- Holds the stepper motor that drives a carriage sideways through a lead screw. The screw's far end runs free, so only the motor and the carriage's nut guide it. The fitters must be able to shift the motor 0.5 mm any way to line the two up.
- Datum: the point on the base plate straight below the screw, in the plane of the motor's front face.
- Motor: NEMA 17, axis level and 47.5 mm up, body 42 x 42 mm and 48 mm long behind the datum. Pilot 22 mm; four M3 threads on a 31 mm square.
- Base plate: flat aluminium, two M5 threads 19 mm behind the datum and 27 mm to either side.
- Room: 8 mm before the motor's face, 45 mm to either side.
- Load: 120 N along the screw, either way, when the carriage jams.
- Dry drive space. 300 instruments a year, one in each.

An angle folded from 3 mm steel does this without tooling. Laser cutting gives all the holes, and one bend makes the upright and the foot.

A jam pulls 46 mm above the foot's middle plane. The foot is weakest at its two screw holes, which leave 55 of its 66 mm width: 120 x 46 / (55 x 3² / 6) = 67 MPa, under a third of what S235 bears.

The foot runs back under the motor, so only the upright's 3 mm lie on the carriage's side. The width lets its two M5 screws stand beside the motor's body: their heads clear it by 1.75 mm and can be reached from above with the motor in place.

For lining up, the pilot's hole is 23 mm and the M3 holes are 4 mm. Both leave the motor 0.5 mm each way, and it is tightened once the screw runs true to its nut. Powder coating keeps the steel from rusting. The pilot's hole and the M3 holes are masked for it, since a coat of 0.08 mm on their walls would leave the motor only 0.42 mm each way.

The model, in OpenSCAD:

```openscad
// Motor bracket, drawn where it stands in the instrument: Z is up and the motor's body lies toward +X.
// The brief's datum is at [98, 200, 44.5].

$fn = 96;
eps = 0.01;

BASE_Z = 38.5;
BASE_T = 6;
FLOOR = BASE_Z + BASE_T;
RAIL_Y = 200;
TRAVERSE_Z = 92;
BRACKET_X = 95;
STEEL_T = 3;
MOTOR_PITCH = 31;  // NEMA 17
WIDTH = 66;

x = BRACKET_X + STEEL_T / 2;
foot = FLOOR + STEEL_T / 2;

function arc(c, r, from, to, n = 24) =
    [for (i = [0 : n]) let (a = from + (to - from) * i / n) c + r * [cos(a), sin(a)]];

// The section of a sheet about its middle line, bent to an inner radius of one thickness.
module folded(t, corner, right, top) {
    centre = corner + 1.5 * t * [1, 1];
    polygon(concat(
        [[corner[0] - t / 2, top]],
        arc(centre, 2 * t, 180, 270),
        [[right, corner[1] - t / 2], [right, corner[1] + t / 2]],
        arc(centre, t, 270, 180),
        [[corner[0] + t / 2, top]]
    ));
}

// A hole through the upright, along X.
module upright_hole(d, y, z) {
    translate([BRACKET_X - eps, y, z])
        rotate([0, 90, 0])
            cylinder(d = d, h = STEEL_T + 2 * eps);
}

difference() {
    translate([0, RAIL_Y, 0])
        rotate([90, 0, 0])
            linear_extrude(WIDTH, center = true)
                folded(STEEL_T, [x, foot], x + 30, TRAVERSE_Z + 23);

    upright_hole(23, RAIL_Y, TRAVERSE_Z);

    // The motor's M3 screws
    for (y = [-1, 1], z = [-1, 1])
        upright_hole(4, RAIL_Y + y * MOTOR_PITCH / 2, TRAVERSE_Z + z * MOTOR_PITCH / 2);

    // Bracket screws, beside the motor
    for (y = [-27, 27])
        translate([BRACKET_X + 22, RAIL_Y + y, FLOOR - eps])
            cylinder(d = 5.5, h = STEEL_T + 2 * eps);
}
```
